The foot of a powered prosthesis needs a link between its sole plate and the driven ankle shaft. Take the ankle axis as the origin, x rearward and y up.

The shaft is a hexagon, 17.97 mm across flats, with two flats level. It has to be gripped without any play, since the torque reverses at every step. Along the axis there are 17 mm between the faces of a bearing ear and a case, and the foot turns between them. The hexagon offers 15 mm of length, starting 0.5 mm from the ear.

The sole plate's upper face is at y −48. Three M6 screws come up through it at x −14, 3 and 20, in the middle of the hexagon's length.

Peak torque is 110 N m either way. The walking load is 1,200 N and the proof load 2,240 N. The shaft is put through the bracket in assembly, so the grip is tightened afterwards, from behind. Five a year.

Play is the enemy here, so the hub is slit and clamped on the hexagon: the flats carry the torque and an M5 screw removes the clearance. The screw crosses the slit 14 mm below the axis, with its head to the rear where a key reaches it.

The body is 15 mm wide, which uses the hexagon's full length and leaves 0.5 mm to the ear and 1.5 to the case. From a hub of 15 mm radius it widens to a foot 53 mm long.

The 1.5 mm slit runs down into a window, 28 × 12 mm. That frees the hub to close and saves weight.

With 110 N m the most loaded M6 screw is pulled with 110,000 × 41/2,306 = 2 kN, tilting about the rear edge. Threads 14 mm deep in 7075 hold that well.

At five a year it is milled from plate: one profile, then the slit, the holes and a broached hexagon.

CAD program (CadQuery, mm):

```python
"""Foot bracket."""

import math
import cadquery as cq


def polar(radius, angle, centre=(0, 0)):
    return centre[0] + radius * math.cos(math.radians(angle)), centre[1] + radius * math.sin(math.radians(angle))


def bearing_of(a, b):
    return math.degrees(math.atan2(b[1] - a[1], b[0] - a[0]))


ANKLE_Z = 58
HEX = 18
HUB_GAP = 0.5
SLIT = 1.5
HEX_LEAD = 1.5
BRACKET_THREAD = 14
ANKLE_EAR = 2
EAR_T = 11
FOOT_HUB_R = 15
FOOT_HUB_END = 28.5
FOOT_PINCH = (15, -14)
FOOT_X = 21
TREAD_T = 2
PLATE_T = 8
SOLE = TREAD_T + PLATE_T
BRACKET_SCREWS, BRACKET_BASE = (-14, 3, 20), (-26, 27)


def level(z):
    return cq.Workplane("XY", origin=(0, 0, z))


def holes(points, d, mouth, end, plane="XY"):
    """Holes from the level of their mouth to that of their end."""
    return cq.Workplane(plane).workplane(offset=mouth).pushPoints(points).circle(d / 2).extrude(end - mouth)


FOOT_HUB = (ANKLE_EAR + EAR_T + HUB_GAP, FOOT_HUB_END)
FOOT_PINCHES = [(FOOT_PINCH[1], FOOT_X)]


def clamp_hub(body, hub, slit_end, seat, screws, d, head):
    """A broached hexagon, slit below; the screws across the slit draw it tight on the shaft"""
    length = hub[1] - hub[0]
    bore = (HEX - 0.5) / 2
    lead = cq.Solid.makeCone(bore + HEX_LEAD, bore, HEX_LEAD, pnt=cq.Vector(0, 0, hub[1]), dir=cq.Vector(0, 0, -1))
    return (
        body
        .cut(level(hub[0]).polygon(6, HEX / math.cos(math.pi / 6)).extrude(length))
        .cut(level(hub[0]).center(0, -slit_end / 2).rect(SLIT, slit_end).extrude(length))
        .cut(cq.Workplane(obj=lead))
        .cut(holes(screws, head, 40, seat, plane="YZ"))
        .cut(holes(screws, d + 0.5, seat, 0, plane="YZ"))
        .cut(holes(screws, d, 0, -30, plane="YZ"))
    )


base, (front, rear) = SOLE - ANKLE_Z, BRACKET_BASE

# The sides run from the corners of the base tangent to the hub
front_tangent = polar(FOOT_HUB_R, bearing_of((0, 0), (front, base)) - math.degrees(math.acos(FOOT_HUB_R / math.hypot(front, base))))
rear_tangent = polar(FOOT_HUB_R, bearing_of((0, 0), (rear, base)) + math.degrees(math.acos(FOOT_HUB_R / math.hypot(rear, base))))

bracket = (
    level(FOOT_HUB[0])
    .moveTo(front, base)
    .lineTo(rear, base)
    .lineTo(*rear_tangent)
    .threePointArc((0, FOOT_HUB_R), front_tangent)
    .close()
    .extrude(FOOT_HUB[1] - FOOT_HUB[0])
)
window = level(FOOT_HUB[0]).center(0, -26).slot2D(28, 12).extrude(FOOT_HUB[1] - FOOT_HUB[0])
bracket = bracket.cut(window)
bracket = clamp_hub(bracket, FOOT_HUB, 26, FOOT_PINCH[0], FOOT_PINCHES, 5, 9)
bracket = bracket.cut(holes([(x, FOOT_X) for x in BRACKET_SCREWS], 6, -base, -base - BRACKET_THREAD, plane="XZ"))

result = bracket
```
